- Task: hold and cool the controller of a drone's cruise motor. It runs for the whole flight and gives off up to 15 W.
- Datum: the middle of a window in an upright 3 mm plywood frame. The window is 54 mm wide and 36 high.
- The controller is 52 wide, 34 high and 15 deep. It sits in the window and reaches aft. Its front face is the cooling face, with two M3 threads 8 mm deep, 18 mm to each side of the middle.
- M3 screws stand forward out of the frame, 33 mm to each side.
- The space ahead of the frame is open for more than 100 mm, and the fans of a fuel cell move warm, damp air through it.
- 40 needed a year.

Fifteen watts without a pause is too much for a bare plate in warm air, so this is a length of finned heat sink profile, sawn and drilled. At 40 a year a stock-type section is the cheapest way to get fins, and 6063 is the usual alloy for it.

The base is 76 mm wide, 64 high and 1.5 thick, and covers the window with 11 to 14 mm to spare on each side. Six fins stand 22 mm forward. Their sides add about 17,000 mm² to the base's 4,900, so the same air takes away the heat with a much smaller rise in temperature. They run upright.

The fins are 9 mm apart, which leaves 7.5 mm between them. The controller's screws, 18 mm out, fall in the middle of such a gap, and a 5.7 mm head fits. The frame's screws at 33 mm lie outside the last fins, where a nut can be turned.

The final temperature is still to be measured.

The model, in OpenSCAD:

```openscad
// Controller plate. A length of flanged heat sink profile. It carries the cruise motor's controller, on heat-conducting paste, in the frame's window; its fins stand upright in the air from the fuel cell's fans.
//
// The origin is the middle of the window, on the frame's front face: x runs across, y is up and z is forward.

$fn = 96;

POD_LID = 1.5;
ESC_HOLES = 36;
ESC_PLATE = [76, 64, POD_LID];
ESC_STUDS = 66;
// on that plate: thickness and height; the controller's screws stand between them
ESC_FINS = 6;
ESC_FIN = [1.5, 22];
ESC_FIN_PITCH = 9;

width = ESC_PLATE[0];
length = ESC_PLATE[1];
thick = ESC_PLATE[2];
fillet = 0.5;
eps = 0.01;

module section() {
    // rounds the inner and the outer corners
    offset(r = fillet) offset(r = -2 * fillet) offset(delta = fillet) {
        translate([-width / 2, 0]) square([width, thick]);
        for (i = [0 : ESC_FINS - 1])
            translate([(i - (ESC_FINS - 1) / 2) * ESC_FIN_PITCH - ESC_FIN[0] / 2, 0])
                square([ESC_FIN[0], thick + ESC_FIN[1]]);
    }
}

module plate() {
    difference() {
        rotate([90, 0, 0])
            linear_extrude(height = length, center = true)
                section();
        for (pitch = [ESC_HOLES, ESC_STUDS], side = [-1, 1])
            translate([side * pitch / 2, 0, -eps])
                cylinder(r = 1.7, h = thick + 2 * eps);
    }
}

plate();
```
